Design the lower side member of a welded cart frame. There are two per cart, 55 mm either side of the centreline, and we build 20 carts.

Each starts against a cross channel 95 mm behind the front axle and ends 710 mm behind it. Two cross tubes, 30 mm wide, are welded on top at 480 and 695 mm, a flat cross plate 28 mm wide at 405 mm, and a 30 mm square post stands on it at 110 mm. Its top must lie 130 mm above the ground; the channel's face that it butts against runs from 98 to 138 mm height.

For strength, assume that the whole cart, 1,180 N, stands midway between axles 585 mm apart and that only these two members carry it. Allow at least a factor of four for kerbs. Road spray reaches it. The rear end will be closed with a plug.

Two members share 1,180 N × 585 mm / 4, so each bends with 86 N m. Square tube of 30 × 30 × 2 mm has a section modulus of about 1,870 mm³, which gives 46 MPa. Mild steel S235 yields at 235, so the factor is five.

Square tube also suits the joints. Cross tubes and post sit flat on its top, and the 30 mm post matches its width. With its top at 130 mm its underside is at 100, so its whole front end meets the channel's face and is closed by the weld.

The piece is sawn square to 615 mm. It has no holes: they would weaken it, and the rear end stays open for coating until it is plugged. S235 welds without special care, and the coating goes on once the frame is complete.

The model, in FreeCAD:

```python
"""Rail, drawn on end: z = 0 is its front end, against the channel, z runs to the rear and y up. The origin is in the middle of the section, 115 mm above the ground."""

import FreeCAD as App
import Part
from FreeCAD import Vector

TUBE, TUBE_T, RAIL_Y = 30, 2, (95, 710)


def rounded_bar(size, radius, length):
    """A square bar along z, centred on the origin, with its long edges rounded."""
    bar = Part.makeBox(size, size, length, Vector(-size / 2, -size / 2, 0))
    return bar.makeFillet(radius, [e for e in bar.Edges if e.BoundBox.ZLength > length / 2])


length = RAIL_Y[1] - RAIL_Y[0]
outside = rounded_bar(TUBE, TUBE_T + 1, length)
inside = rounded_bar(TUBE - 2 * TUBE_T, 1, length)

result = outside.cut(inside)
Part.show(result)
```
